Two ball bearings carry the main pivot of a hand-led linkage, in which any end play shows at the tool. This part sits between their inner rings and passes on the clamping force, so that none of it reaches the balls.

- Bearings: 8 x 19 x 6 mm, flanged and shielded. The inner ring's shoulder is 11 mm across, and the shield begins just outside it.
- Outer faces of the pair: 30 mm apart, set by the housing's flange seats, with a small tolerance
- Shaft: 7.99 mm, turning with the inner rings
- Clamping force: up to 2 kN from an M6 nut
- Indoors, no lubrication; 100 a year

The fitted length comes from the bearings: nominally 30 - 2 x 6 = 18 mm. It can't be left to the lathe alone, because the housing has its own tolerance. The spacer is therefore lapped at assembly until the pair turns freely without end play. Lapping only shortens it, and a spacer made 18 mm long would have nothing to spare: each ring may be 0.12 mm under its 6 mm, which alone calls for up to 18.24 mm, and a spacer that is too short lets the nut press on the balls. It is therefore parted off at 18.3 mm, never less, which leaves 0.06 mm for the housing, and lapping takes off what is too much.

For that its faces must be parallel, so it is turned, drilled and parted in one chucking. I use 303 stainless, which cuts cleanly and needs no coating that lapping would remove.

The outside is 11 mm, the full width of the rings' shoulders; more would add no bearing surface. The bore is 8.1 mm, 0.11 mm over the shaft, so it slips on and the rings alone locate the shaft. That leaves a wall of 1.45 mm and a section of 43 mm². At 2 kN the stress is 46 MPa, low enough that the length stays as lapped.

The part in CadQuery (millimetres):

```python
"""Pitch spacer."""

import cadquery as cq

# Bearing 698
bore = 8
inner_ring = 11
width = 6
SPACER_PLAY = 0.1  # in the bore of a spacer between two inner rings
PEDESTAL_LENGTH = 30
LAPPING_STOCK = 0.3  # spare length for narrow rings and a long housing; lapped to fit at assembly

hub = PEDESTAL_LENGTH

result = (
    cq.Workplane("XY")
    .circle(inner_ring / 2)
    .circle((bore + SPACER_PLAY) / 2)
    .extrude(hub - 2 * width + LAPPING_STOCK)
)
```
